In a finger actuator of a robotic hand, this rotor body joins a ring magnet to a fine screw that draws in a rod.

Datum: the actuator's rear pin; x along the rod.

- Rear bearing 5 x 8 x 2 mm, from x = 2.7 to 4.7.
- Front bearing 5 x 11 x 3 mm, from x = 11.5 to 14.5; it takes the pull.
- Magnet: bore 5.85 mm, between the bearings; its flux should close through this part.
- Screw: shank 1.82 mm, head 3 mm across, from x = 3.3 to 3.7.
- The rod is 3.46 mm across, and its end comes back to x = 5.0 when the finger is fully bent.
- Pull through the screw up to 190 N; torque 6.4 mN m.
- Ten per hand, 3,000 a year.

The returning rod makes this a sleeve rather than a shaft. A bore of 3.7 mm lets the rod run inside with 0.12 mm all round, as far as a web whose face is at x = 4.9, 0.1 mm short of the rod's end.

The web is 1.2 mm thick. The screw is pressed into its 1.8 mm hole from behind and its head lies in a recess, so the pull bears on metal and does not rely on the press fit. Under the head 190 N spreads over 4.5 mm², which is 42 MPa.

Between the bearings the sleeve is 5.8 mm across. The 0.4 mm step at x = 11.5 passes the pull to the front bearing's inner ring at 28 MPa.

Stainless 430 is magnetic, so the magnet's flux can close through the wall. Bore, magnet seat and both journals are turned in one chucking, which keeps them on one axis.

CAD program (build123d, mm):

```python
"""Rotor sleeve."""

import math
from build123d import *

LEAD_IN = 0.3
BEARING_PRESS = 0.002
ROTOR_BEARING, FRONT_BEARING = (5, 8, 2), (5, 11, 3)  # an MR85 floats behind; in front an angular-contact 718/5 takes the pull of the grip
ROTOR_X, ROTOR_D, ROTOR_BORE, WEB_X = (4.7, 11.5), 5.8, 3.7, (3.7, 4.9)  # between the bearings; the web holds the screw
SCREW_HEAD_X = 3.2
SCREW_HEAD_D = 3
SHANK_D = 1.8


def outline(*points):
    """A face through (x, y) or (x, y, corner radius)."""
    spots, edges, ends = [Vector(*p[:2]) for p in points], [], []
    for k, p in enumerate(points):
        at = spots[k]
        a, b = (spots[k - 1] - at).normalized(), (spots[(k + 1) % len(spots)] - at).normalized()
        if len(p) == 2:
            ends.append((at, None, at))
            continue
        half = math.acos(a.dot(b)) / 2
        ends.append((at + a * (p[2] / math.tan(half)), at + (a + b).normalized() * (p[2] / math.sin(half) - p[2]), at + b * (p[2] / math.tan(half))))
    for k, (first, middle, last) in enumerate(ends):
        if (first - ends[k - 1][2]).length > 1e-6:
            edges.append(Edge.make_line(ends[k - 1][2], first))
        if middle is not None:
            edges.append(Edge.make_three_point_arc(first, middle, last))
    face = Face(Wire(edges))
    return face if face.normal_at().Z > 0 else -face


def turned(*points, mode=Mode.ADD):
    """Revolves a profile of (x, diameter) about x."""
    return revolve(outline(*[(x, d / 2) for x, d in points]), Axis.X, mode=mode)


journal, (x0, x1), (start, web) = ROTOR_BEARING[0] + BEARING_PRESS, ROTOR_X, WEB_X
rear, end, recess = SCREW_HEAD_X, x1 + FRONT_BEARING[2], SCREW_HEAD_D + 0.2
with BuildPart() as part:
    turned((start, SHANK_D), (start, recess), (rear, recess), (rear, journal - LEAD_IN), (rear + LEAD_IN, journal), (x0, journal), (x0, ROTOR_D), (x1, ROTOR_D), (x1, journal),
           (end - LEAD_IN, journal), (end, journal - LEAD_IN), (end, ROTOR_BORE), (web, ROTOR_BORE), (web, SHANK_D))

result = part.part
```
